A drone's spray boom crosses under two level brace tubes, and at each crossing a fitting must join them. Both tubes are 19.05 mm in diameter and at right angles; taking the boom's axis as datum, the brace's is 23 mm above. A separate half-round cap closes round the boom from below. It is 37 mm wide across the boom, stops 0.3 mm below the axis, and has two M3 x 16 screws 15 mm to each side, their heads 8 mm below the axis. The boom must come out downward with its wider end fittings on, leaving the brace in place. A knock on the boom puts about 130 N on one crossing. Expect mud and spray. Build 600 a year.

The two tubes need different joints: the brace stays, while the boom must drop out. So the fitting is a slit ring above and an open seat below, milled from one piece of 6061-T6.

The ring is 26 mm across with a 19.2 mm bore, which slides over the brace. A 1.2 mm slit and one M3 screw in the lugs above close it. Between the two bores 3.9 mm of metal remains.

The seat is 18 mm long and bored to the boom's own 19.05 mm. It stops 0.3 mm above the boom's axis, so with the cap's 0.3 mm the screws close on the tube and not on the faces. Its ears spread to 37 mm to match the cap and are 7.7 mm thick, tapped M3 right through. The cap screws use that full depth.

The part in build123d (millimetres):

```python
"""Cross clamp. A slit ring round the brace, along y, and under it a seat for the boom, along x. With its cap off, the boom drops out, end fittings and all."""

import math
from build123d import *

INCH = 25.4
CLEAR = {3: 3.4, 4: 4.5, 5: 5.3, 6: 6.6}  # clearance holes
LEAD_IN = 0.5
CUTTER_R = 3.3
SLIT = 1.2  # of the clamp ring
GEAR_D = 0.75 * INCH
GEAR_BORE = 19.2
CLAMP_GAP = 0.6
RING_D, LUG_W, LUG_END, LUG_SCREW = 26, 12, 21, 17  # the clamp ring round the brace
CROSS_W = 18
CROSS_DROP = 23
SPLIT_W = 37
SPLIT_EAR = 8
SPLIT_SCREW = 15
UP = (Align.CENTER, Align.CENTER, Align.MIN)
X, Y, Z = Vector(1, 0, 0), Vector(0, 1, 0), Vector(0, 0, 1)
BOTH = (-1, 1)


def rod(d, start, end, mode=Mode.ADD):
    way = Vector(end) - Vector(start)
    with Locations(Plane(start, z_dir=way)):
        Cylinder(d / 2, way.length, align=UP, mode=mode)


def hole(d, start, end):
    rod(d, start, end, Mode.SUBTRACT)


def lead_in(d, at, way):
    with Locations(Plane(at, z_dir=way)):
        Cone(d / 2 + LEAD_IN, d / 2, LEAD_IN, align=UP, mode=Mode.SUBTRACT)


def corners(sketch, *points):
    return [min(sketch.vertices(), key=lambda v: math.hypot(v.X - x, v.Y - y)) for x, y in points]


def roots(sketch, d):
    """The corners where ribs meet a round of that diameter."""
    return [v for v in sketch.vertices() if abs(math.hypot(v.X, v.Y) - d / 2) < 1e-4 and abs(v.X) > 1e-4 and abs(v.Y) > 1e-4]


def ring_section(*ribs):
    """A clamp ring with ribs (width, length, angle) that stand out from its centre."""
    with BuildSketch() as ring:
        Circle(RING_D / 2)
        for width, length, angle in ribs:
            with Locations(Rot(0, 0, angle)):
                Rectangle(length, width, align=(Align.MIN, Align.CENTER))
        fillet(roots(ring, RING_D), CUTTER_R)
    return ring.sketch


def pinch(centre, out, across, width):
    """The slit of a clamp ring, and its M3 screw: clear in the near lug, tapped in the far one."""
    centre = Vector(centre)
    with Locations(Plane(centre, x_dir=out, z_dir=across)):
        Box(2 * LUG_END, 2 * width, SLIT, align=(Align.MIN, Align.CENTER, Align.CENTER), mode=Mode.SUBTRACT)
    at = centre + out * LUG_SCREW
    hole(CLEAR[3], at, at + across * LUG_W)
    hole(3, at, at - across * LUG_W)


reach, ear = CROSS_DROP + LUG_END, SPLIT_EAR
with BuildPart() as clamp:
    with BuildSketch(Plane.YZ) as side:
        with Locations((0, CLAMP_GAP / 2)):
            Rectangle(CROSS_W, reach - CLAMP_GAP / 2, align=(Align.CENTER, Align.MIN))
            Rectangle(SPLIT_W, ear - CLAMP_GAP / 2, align=(Align.CENTER, Align.MIN))
        fillet(corners(side, *[(s * CROSS_W / 2, ear) for s in BOTH]), CUTTER_R)
        Circle(GEAR_D / 2, mode=Mode.SUBTRACT)
    extrude(amount=RING_D, both=True)
    extrude(Plane.XZ * Pos(0, CROSS_DROP) * ring_section((LUG_W, LUG_END, 90), (CROSS_W, reach, -90)), amount=RING_D, both=True, mode=Mode.INTERSECT)
    hole(GEAR_BORE, (0, -RING_D, CROSS_DROP), (0, RING_D, CROSS_DROP))
    lead_in(GEAR_BORE, (0, CROSS_W / 2, CROSS_DROP), -Y)
    pinch((0, 0, CROSS_DROP), Z, X, RING_D)
    for s in BOTH:
        hole(3, Y * (s * SPLIT_SCREW), (0, s * SPLIT_SCREW, ear))

result = clamp.part
```
